- Front end of a metal twist pen: it guides the refill's point, seats the return spring, and screws off by hand for a new refill.
- Datum: the writing end, x = 0.
- Refill: front section 2.5 mm across, 23.2 mm long, then a 5.8 mm shoulder. Its tip rests at x = 1.2 and moves 4 mm forward.
- Spring: 3.6 mm outside, 15 mm long at rest, between the nose and the refill's shoulder at x = 24.4.
- Grip core: male thread M9 × 0.75, from x = 19 to 24.
- Grip tube: 12.5 mm outside, 11.7 mm bore, front face at x = 22. The nose centres it and clamps it.
- Load: up to 15 N sideways at the mouth.
- Touched by damp fingers; seen by everyone.
- 100,000 a year.

The mouth rubs on the refill and the thread is used at every refill change, so I turn the nose from free-cutting brass C360 and chrome it. The bore is 2.6 mm, 0.1 mm over the refill, with a 0.3 mm land round it.

The spring must start 15 mm ahead of the refill's shoulder, at x = 9.4. There the bore steps to 4 mm, and this pocket guides the first 2.8 mm of spring. Behind it an 8.3 mm tapping drill runs from x = 13, which leaves 4.5 mm of room ahead of the 6 mm thread. The core engages 4.5 mm of that, six turns.

Outside, one arc leaves the 12.5 mm grip tangentially and falls to 3.2 mm, so no step shows. About 1.4 mm of wall remains at the front of the tapping bore. A spigot of 11.55 mm, 1.5 mm long with a lead-in, centres the grip tube, and the shoulder clamps it.

The model, in CadQuery:

```python
"""Nose."""

from math import radians, sqrt, tan
import cadquery as cq

BODY_D = 12.5
NOSE_L = 22
MOUTH_D, POINT_BORE = 3.2, 2.6
EDGE = 0.1  # broken edge at each seam
SLIP = 0.15
LEAD_L, LEAD = 0.5, 0.3  # lead-in of a spigot
THREAD_D = 9
TAP_DRILL = 8.3
DRILL_POINT = 140
SHELL_T = 0.4
SHELL_BORE = BODY_D - 2 * SHELL_T
NOSE_SPIGOT_L, NOSE_THREAD_L, NOSE_ROOM_X = 1.5, 6, 13
FRONT_L = 23.2
RECESS = 1.2
SPRING_L = 15
SPRING_BORE = 4
SPRING_X = RECESS + FRONT_L - SPRING_L


def arc_radius(length, d0, d1):
    """Radius of the arc that leaves a cylinder d0 tangentially and narrows to d1."""
    drop = (d0 - d1) / 2
    return (length**2 + drop**2) / (2 * drop)


def cone(d0, d1=0):
    """Depth of a drill's point between two diameters."""
    return (d0 - d1) / 2 / tan(radians(DRILL_POINT / 2))


NOSE_ARC = arc_radius(NOSE_L - EDGE, BODY_D, MOUTH_D)
NOSE_MID = (NOSE_L - EDGE) / 2  # a point halfway along the arc
NOSE_MID_R = BODY_D / 2 - NOSE_ARC + sqrt(NOSE_ARC**2 - NOSE_MID**2)
NOSE_END = NOSE_L + NOSE_SPIGOT_L
NOSE_SPIGOT = [(NOSE_L - EDGE, BODY_D), (NOSE_L, BODY_D - 2 * EDGE), (NOSE_L, SHELL_BORE - SLIP),
               (NOSE_END - LEAD_L, SHELL_BORE - SLIP), (NOSE_END, SHELL_BORE - SLIP - LEAD)]
NOSE_INSIDE = [(0, POINT_BORE), (SPRING_X, POINT_BORE), (SPRING_X, SPRING_BORE),
               (NOSE_ROOM_X - cone(TAP_DRILL, SPRING_BORE), SPRING_BORE), (NOSE_ROOM_X, TAP_DRILL),
               (NOSE_END - NOSE_THREAD_L, TAP_DRILL), (NOSE_END - NOSE_THREAD_L, THREAD_D), (NOSE_END, THREAD_D)]


def radii(rows):
    return [(x, d / 2) for x, d in rows]


nose = (
    cq.Workplane("XY")
    .moveTo(0, MOUTH_D / 2)
    .threePointArc((NOSE_MID, NOSE_MID_R), radii(NOSE_SPIGOT)[0])
    .polyline(radii(NOSE_SPIGOT[1:] + NOSE_INSIDE[::-1]), includeCurrent=True)
    .close()
    .revolve(360, (0, 0, 0), (1, 0, 0))
)

result = nose
```
